- Body of a camera head round an adhesive nozzle; 150 a year. Origin: nozzle axis on the mounting face, z up. "x3": repeated every 120°.
- Flange above: spigot 33.96 x 3, sleeve 18; 3 mm dowel (0, -20.5); M5 (0, -27.25) x3.
- Cameras x3: 28 wide, y 28 to 67, passing through; M3 (±17.2, 47), 2.5 mm dowels (±17.2, 39). Covers: M3 (±25.5, 45).
- Connector cap, axes turned -60°: M3 (±23, 58), (0, 41.5); pins pass 26 x 6 at (0, 54). Driver board, z -7.8: M2 (±14, 36.4), (±33, 52.3).
- Light board, z -13.4: M2 (±21.5, 73.2) x3.
- Window frame, 4 thick, seated at z -17.8: hexagon, sides 62.7 and 80.7 from axis. Hinge: M2 (±12, 85.15). Sponge seals, 2.5 thick, squeezed to 1.65: one inside the frame's edge, one 25 across round the sleeve, against the window pane at z -18.2.
- Spring catch, -y side: slot 8 x 5.5, from z -3.7 down.
- 120 N shock; dust, alcohol. Stay within a 200 mm circle.

The piece joins everything, so its faces must be true to each other. I mill it from 6061 plate in two main set-ups; 150 a year does not pay for a casting die.

The outline is a hexagon, 64.5 mm to the long sides and 88 mm to the short ones, 21 mm deep. It reaches 90.6 mm at the corners. The short sides leave 7 mm of rim beside the frame, enough for the hinge's M2 threads; the long sides leave only 1.5 mm.

From the front, the frame's land, the seal's seat and the light board's posts are steps that shrink inward, so one side reaches them all. Inside corners of 3.5 mm suit a 6 mm cutter.

The floor is 2.5 mm. A hub 12.6 mm deep keeps the M5 holes blind, and 7 mm pads do the same for the cover and cap screws, so dirt cannot enter through a thread. A nose on the -y wall, 1.5 mm high with a 30° ramp, holds the catch.

The model, in CadQuery:

```python
"""Housing."""

import math

import cadquery as cq

PODS = (0, -120, 120)  # cameras 1, 2 and 3
CAP_ANGLE = -60
TOOL_R = 3.5  # inside corners that a 6 mm cutter leaves
LEAD_IN = 0.4
TAP_DRILL = {2: 1.6, 3: 2.5, 4: 3.3, 5: 4.2, 12: 11.5}
LONG, SHORT = 64.5, 88  # axis to the long and to the short sides
CORNER, EDGE, DEPTH = 5, 1.5, 21
FLOOR, WALL, SHORT_EXTRA = 2.5, 5, 5.5  # the short walls are thicker, and the +y one carries the hinge
RIM, LAND = 1.5, 2.5  # wall beside the window frame, and to the inside of its land
LAND_Z = -17.8  # the window frame's land
LIGHT_Z, HUB_Z, DRIVER_Z, DECK_Z = -13.4, -12.6, -7.8, -7  # boss heights
HUB_D, COLLAR_D, LOBE_W, SCREW_PAD_W, POST_D, BOSS_D = 46, 25, 10, 8, 9, 5.5
DECK_W, DECK_FROM = 78, 30  # thick floor under the connector cap
OPENING_FROM, OPENING_TO = 27.5, 67.5  # camera opening
LINK_SLOT_W = 10  # passes the socket board's link and the sockets' pins
SQUARE_EDGE_W = 52  # under the cap the edge is not rounded, so that the gasket has a land
ROUNDER_PILOT = 5  # the cutter that rounds the edge
M2_THREAD, M2_DRILL = 4.6, 5.4
M3_THREAD, M3_DRILL, M5_THREAD, M5_DRILL = 4.9, 5.7, 9.6, 10.9  # holes outside the gaskets are blind
KEEPER_W, KEEPER_H, KEEPER_Z, KEEPER_FLAT, KEEPER_RAMP = 4, 1.5, -4, 2, 30  # nose on the -y wall, under the catch
BOLT_R = 27.25
SPIGOT_D = 34
SPIGOT_H = 3
SLEEVE_D, SLEEVE_PLAY = 18, 0.2
DOWEL_D = 3
DOWEL_L = 8
DOWEL_R = 20.5
COVER_SCREW_X, COVER_SCREW_Y = 25.5, 45
CAP_SCREW_X, CAP_SCREW_Y, CAP_INNER_SCREW_Y = 23, 58, 41.5
SOCKET_X, SOCKET_Y = 10, 54
SEAT_W = 28
SEAT_PLAY = 0.2
LUG_X, LUG_Y, LUG_DOWEL_Y = 17.2, 47, 39  # a screw and a dowel in each lug
SEAT_DOWEL_D = 2.5
SEAT_DOWEL_IN = 3.5
SEAT_DOWEL_HOLE = SEAT_DOWEL_D - 0.02  # in the housing: the press fit alone keeps these dowels
LIGHT_SCREW_X, LIGHT_SCREW_Y = 21.5, 73.2
DRIVER_SCREWS = [(side * x, y) for x, y in ((14, 36.4), (33, 52.3)) for side in (-1, 1)]
FRAME_PLAY = 0.3
PANE_T = 2
REBATE = 2.5
TAPE_T = 0.1
SEAL_T = 2.5
SEAL_SQUEEZE = 0.85
HINGE_SCREW_X = 12
HINGE_SCREW_Y = 4.3
CATCH_W = 16
PANE_Z = LAND_Z - REBATE + TAPE_T  # its outer face
SEAL_Z, COLLAR_Z = (z + SEAL_T - SEAL_SQUEEZE for z in (LAND_Z, PANE_Z + PANE_T))  # seats of rim seal and bore seal
HINGE_Y = SHORT - SHORT_EXTRA - RIM - FRAME_PLAY / 2
KEEPER_END = KEEPER_Z - KEEPER_FLAT - KEEPER_H / math.tan(math.radians(KEEPER_RAMP))


def turned(point, angle):
    c, s = math.cos(math.radians(angle)), math.sin(math.radians(angle))
    return point[0] * c - point[1] * s, point[0] * s + point[1] * c


def pair(x, y):
    return [(-x, y), (x, y)]


def in_pods(points):
    return [turned(p, a) for a in PODS for p in points]


def in_cap(points):
    return [turned(p, CAP_ANGLE) for p in points]


BOLTS = in_pods([(0, -BOLT_R)])
DOWEL_AT = (0, -DOWEL_R)
COVER_SCREWS = pair(COVER_SCREW_X, COVER_SCREW_Y)
LUG_SCREWS = pair(LUG_X, LUG_Y)
LUG_DOWELS = pair(LUG_X, LUG_DOWEL_Y)
BRACKET_SCREWS = pair(CAP_SCREW_X, CAP_SCREW_Y)
CAP_SCREWS = [*BRACKET_SCREWS, (0, CAP_INNER_SCREW_Y)]
LIGHT_SCREWS = in_pods(pair(LIGHT_SCREW_X, LIGHT_SCREW_Y))
OUTER_SCREWS = in_pods(COVER_SCREWS) + in_cap(CAP_SCREWS)
RIM_HINGE_SCREWS = pair(HINGE_SCREW_X, HINGE_Y + HINGE_SCREW_Y)


def turned_place(point, angle):
    """A place in a frame that is turned about the axis."""
    return cq.Location((0, 0, 0), (0, 0, 1), angle) * cq.Location((point[0], point[1], 0))


def sharp(sketch):
    """Selects the vertices of a sketch at which two edges meet at an angle."""
    edges = sketch.reset().edges().vals()
    ends = [(e.positionAt(t), e.tangentAt(t)) for e in edges for t in (0, 1)]

    def is_sharp(vertex):
        ways = [way for at, way in ends if (at - vertex.Center()).Length < 1e-4]
        return len(ways) == 2 and abs(ways[0].dot(ways[1])) < 0.9999

    return sketch.reset().vertices().filter(is_sharp)


def hexagon(inset=0.0, radius=TOOL_R):
    """The housing's outline, or one that lies inset inside its long sides."""
    long, short = LONG - inset, SHORT - inset - (SHORT_EXTRA if inset else 0)
    half = (long - short / 2) / math.cos(math.radians(30))
    corners = in_pods(pair(half, short))[::-1]
    return cq.Sketch().polygon([*corners, corners[0]]).vertices().fillet(radius).reset()


def upper_room():
    """The housing's room behind the light board, seen from the window: the corner posts stand in it."""
    room = hexagon(WALL).push(LIGHT_SCREWS).circle(POST_D / 2 + 0.3, mode="s").reset().clean()
    return sharp(room).fillet(TOOL_R).reset()


def hub_outline():
    """A disc with a lobe for each bolt."""
    half = LOBE_W / 2
    foot = math.sqrt((HUB_D / 2) ** 2 - half**2)  # where a lobe's sides leave the disc
    hub = cq.Workplane("XY").moveTo(*turned((-half, -foot), PODS[-1]))
    for angle in PODS[::-1]:
        hub = (
            hub.lineTo(*turned((-half, -BOLT_R), angle))
            .threePointArc(turned((0, -BOLT_R - half), angle), turned((half, -BOLT_R), angle))
            .lineTo(*turned((half, -foot), angle))
            .threePointArc(turned((0, -HUB_D / 2), angle + 60), turned((-half, -foot), angle + 120))
        )
    return sharp(cq.Sketch().face(hub.close().val())).fillet(TOOL_R).reset()


def screw_pad(side, angle):
    """Thick floor for a camera seat's screw and dowel, and for the cover's screw beside them."""
    corners = [(LUG_X, LUG_DOWEL_Y), (COVER_SCREW_X, COVER_SCREW_Y), (LUG_X, LUG_Y)]
    points = [cq.Vector(*turned((side * x, y), angle)) for x, y in corners[::side]]
    return cq.Wire.makePolygon(points, close=True).offset2D(SCREW_PAD_W / 2)[0]


def lower_room():
    """Where the floor is thin: clear of the hub, the deck and the pads for the pods' screws."""
    deck = cq.Sketch().rect(DECK_W, LONG - DECK_FROM).vertices().fillet(TOOL_R).reset()
    room = (
        upper_room()
        .face(hub_outline(), mode="s")
        .push([turned_place((0, (DECK_FROM + LONG) / 2), CAP_ANGLE)])
        .face(deck, mode="s")
        .push([turned_place((0, DECK_FROM), CAP_ANGLE)])
        .rect(HUB_D - 2 * LOBE_W, 2 * DECK_FROM, mode="s")
        .reset()
        .clean()
    )
    room = sharp(room).fillet(TOOL_R).reset()
    for angle in PODS:
        for side in (-1, 1):
            if turned((side * LUG_X, LUG_Y), angle - CAP_ANGLE)[1] < DECK_FROM:
                room = room.face(screw_pad(side, angle), mode="s")
    return room


def prism(outline, z, height):
    return cq.Workplane("XY", origin=(0, 0, z)).placeSketch(outline).extrude(height)


def camera_opening():
    return (
        cq.Workplane("XY")
        .center(0, (OPENING_FROM + OPENING_TO) / 2)
        .rect(SEAT_W + 2 * SEAT_PLAY, OPENING_TO - OPENING_FROM)
        .extrude(DRIVER_Z)
        .edges("|Z")
        .fillet(TOOL_R)
    )


def keeper_outline():
    """Seen along the nozzle, with the corners that a 3 mm cutter leaves at its foot."""
    return (
        cq.Sketch()
        .push([(0, -LONG - KEEPER_H / 2)])
        .rect(KEEPER_W + 2 * KEEPER_H, KEEPER_H)
        .push(pair(KEEPER_W / 2 + KEEPER_H, -LONG - KEEPER_H))
        .circle(KEEPER_H, mode="s")
        .reset()
    )


def socket_slot(width):
    """A slot about both sockets."""
    return (
        cq.Workplane("XY")
        .center(0, SOCKET_Y)
        .slot2D(2 * SOCKET_X + width, width)
        .extrude(DRIVER_Z)
        .rotate((0, 0, 0), (0, 0, 1), CAP_ANGLE)
    )


def blind_hole(d, depth):
    """A drilled hole with its 140 degree point, from z = 0 down."""
    return (
        cq.Workplane("XZ")
        .polyline([(0, 0), (0, -depth - d / 2 * math.tan(math.radians(20))), (d / 2, -depth), (d / 2, 0)])
        .close()
        .revolve(360, (0, 0, 0), (0, 1, 0))
    )


def tapped_hole(d, thread, drilled):
    return blind_hole(TAP_DRILL[d], drilled).union(cq.Workplane("XY").circle(d / 2).extrude(-thread))


def from_front(hole, z):
    """A hole that is drilled from the window's side."""
    return hole.rotate((0, 0, 0), (1, 0, 0), 180).translate((0, 0, z))


def drill(body, hole, points):
    return body.pushPoints(points).eachpoint(lambda loc: hole.val().moved(loc), combine="cut")


def square_edge():
    """Under the cap, in its coordinates; the corner rounder runs out at both ends."""
    pilot = ROUNDER_PILOT / 2
    middle = EDGE * math.sqrt(0.5)
    rounder = (
        cq.Workplane("XZ")
        .moveTo(0, 0)
        .lineTo(pilot + EDGE, 0)
        .threePointArc((pilot + EDGE - middle, -EDGE + middle), (pilot, -EDGE))
        .lineTo(0, -EDGE)
        .close()
        .revolve(360, (0, 0, 0), (0, 1, 0))
    )
    land = (
        cq.Workplane("XY")
        .box(SQUARE_EDGE_W, EDGE, EDGE, centered=(True, False, False))
        .translate((0, LONG - EDGE, -EDGE))
    )
    for x, y in pair(SQUARE_EDGE_W / 2, LONG + pilot):
        land = land.cut(rounder.translate((x, y, 0)))
    return land


def keeper():
    """Its flat top holds the catch, which comes up its ramp."""
    tip = -LONG - KEEPER_H
    ramp = (
        cq.Workplane("YZ")
        .polyline([(tip, KEEPER_END), (-LONG, KEEPER_END), (tip, KEEPER_Z - KEEPER_FLAT)])
        .close()
        .extrude(CATCH_W, both=True)
    )
    return prism(keeper_outline(), KEEPER_Z, KEEPER_END - KEEPER_Z).cut(ramp)


def make_housing():
    m2_hole, dowel_hole = tapped_hole(2, M2_THREAD, M2_DRILL), blind_hole(DOWEL_D, DOWEL_L / 2)
    m3_hole, m5_hole = tapped_hole(3, M3_THREAD, M3_DRILL), tapped_hole(5, M5_THREAD, M5_DRILL)
    seat_dowel_hole, gasket_land, nose = blind_hole(SEAT_DOWEL_HOLE, SEAT_DOWEL_IN), square_edge(), keeper()
    body = prism(hexagon(0, CORNER), 0, -DEPTH).faces(">Z").edges().fillet(EDGE)
    # Steps for the frame, its seal and the light board, then the room behind them
    for outline, z in ((hexagon(RIM), LAND_Z), (hexagon(LAND), SEAL_Z), (hexagon(WALL), LIGHT_Z),
                       (upper_room(), DECK_Z), (lower_room(), -FLOOR)):
        body = body.cut(prism(outline, z, -DEPTH))
    body = body.faces("<Z").edges().chamfer(LEAD_IN)
    # Hub, collar and the driver board's bosses
    body = (
        body.union(prism(hub_outline(), 0, HUB_Z))
        .union(cq.Workplane("XY").circle(COLLAR_D / 2).extrude(COLLAR_Z))
        .union(cq.Workplane("XY").pushPoints(in_cap(DRIVER_SCREWS)).circle(BOSS_D / 2).extrude(DRIVER_Z))
    )
    # Openings for the cameras and the socket board's link
    for angle in PODS:
        body = body.cut(camera_opening().rotate((0, 0, 0), (0, 0, 1), angle))
    body = body.cut(socket_slot(LINK_SLOT_W))
    # Seat for the flange
    body = body.pushPoints([(0, 0)]).cboreHole(SLEEVE_D + SLEEVE_PLAY, SPIGOT_D, SPIGOT_H + 0.3, DEPTH)
    openings = [e for w in body.faces(">Z").val().innerWires() for e in w.Edges()]
    body = body.newObject(openings).chamfer(LEAD_IN)
    body = drill(body, dowel_hole, [DOWEL_AT])
    # Dowel holes for the camera seats, land for the cap's gasket, keeper for the catch
    body = drill(body, seat_dowel_hole, in_pods(LUG_DOWELS))
    body = body.union(gasket_land.rotate((0, 0, 0), (0, 0, 1), CAP_ANGLE)).union(nose)
    # Tapped holes
    body = drill(body, m5_hole, BOLTS)
    body = drill(body, m3_hole, OUTER_SCREWS)
    body = body.pushPoints(in_pods(LUG_SCREWS)).hole(3, -DECK_Z)
    body = drill(body, from_front(m2_hole, LIGHT_Z), LIGHT_SCREWS)
    body = drill(body, from_front(m2_hole, DRIVER_Z), in_cap(DRIVER_SCREWS))
    return drill(body, from_front(m2_hole, -DEPTH), RIM_HINGE_SCREWS)


result = make_housing()
```
